Ten battery modules stand in a row inside an underwater vehicle, and this part is the floor under them. Each module is 122 mm long, 208 mm wide and weighs 8 kg. They follow at 130 mm pitch, the first centred 69 mm from the rack's aft end, and rest on a foam pad 200 mm wide.

Two rails, 16 mm wide, run under the floor 116 mm either side of the centreline. At every module an M6 screw on each side clamps a strap down into them. The rails are 1,308 mm long and butt against a frame at their forward end, and the hull leaves 270 mm of width at their undersides and 316 mm at the floor's. The bay is dry, but every kilogram counts against buoyancy. Six a year.

The rails carry the length, so this floor only has to span the 216 mm between them. Flat 5052 sheet, laser-cut, does that without bends or tools.

It measures 1,307 x 256 x 6 mm: 1 mm shorter than the rails, to clear the frame, and wide enough to cover both rails. Twenty 6.6 mm holes follow the straps' screws, which clamp strap, floor and rail together.

Weight is what can still be saved. A window of 70 x 150 mm under each module takes out about 1.7 kg and leaves 3.7. Round it the module still bears, through the foam, on 26 mm at each end and 25 mm at each side. The windows' corners are rounded to 15 mm.

Between windows a 60 mm strip crosses the floor. With a module's 78 N spread over it, the bending stress is 78 x 216 / 8 / 360 = 6 MPa, which leaves ample room for shocks on a ramp.

CAD program (build123d, mm):

```python
"""Battery deck."""

from build123d import *

PLATE_T = 6
RAIL_Y = 116
DECK_HALF = 128
BATTERY_RACK_LONG = 1308
MODULE_PITCH = 130
MODULES = [BATTERY_RACK_LONG / 2 + (k - 4.5) * MODULE_PITCH for k in range(10)]
DECK_WINDOW = (70, 150, 15)  # under each module
CLEAR = {3: 3.4, 4: 4.5, 5: 5.5, 6: 6.6, 8: 9, 10: 11}


def corners(size, edge):
    return [(sx * (size[0] / 2 - edge), sy * (size[1] / 2 - edge)) for sx in (-1, 1) for sy in (-1, 1)]


def on_rails(stations):
    return [(x, y) for x in stations for y in (-RAIL_Y, RAIL_Y)]


def unit_screws(size):
    """Screws for units bolted to a deck: four under a large one, two under a narrow one. This deck has none."""
    return corners(size, 10) if size[0] > 70 else [(0, y) for y in (10 - size[1] / 2, size[1] / 2 - 10)]


def deck_screws(units):
    return [(x + u, y + v) for size, places in units.values() for x, y in places for u, v in unit_screws(size)]


def deck_outline(long, stations, units, windows=()):
    with BuildSketch() as flat:
        RectangleRounded(long - 1, 2 * DECK_HALF, 4, align=(Align.MIN, Align.CENTER))
        for points, d in ((on_rails(stations), CLEAR[6]), (deck_screws(units), CLEAR[5])):
            if points:
                with Locations(*points):
                    Circle(d / 2, mode=Mode.SUBTRACT)
        for x in windows:
            with Locations((x, 0)):
                RectangleRounded(*DECK_WINDOW, mode=Mode.SUBTRACT)
    return flat.sketch


with BuildPart() as deck:
    extrude(deck_outline(BATTERY_RACK_LONG, MODULES, {}, MODULES), amount=PLATE_T)

result = deck.part
```
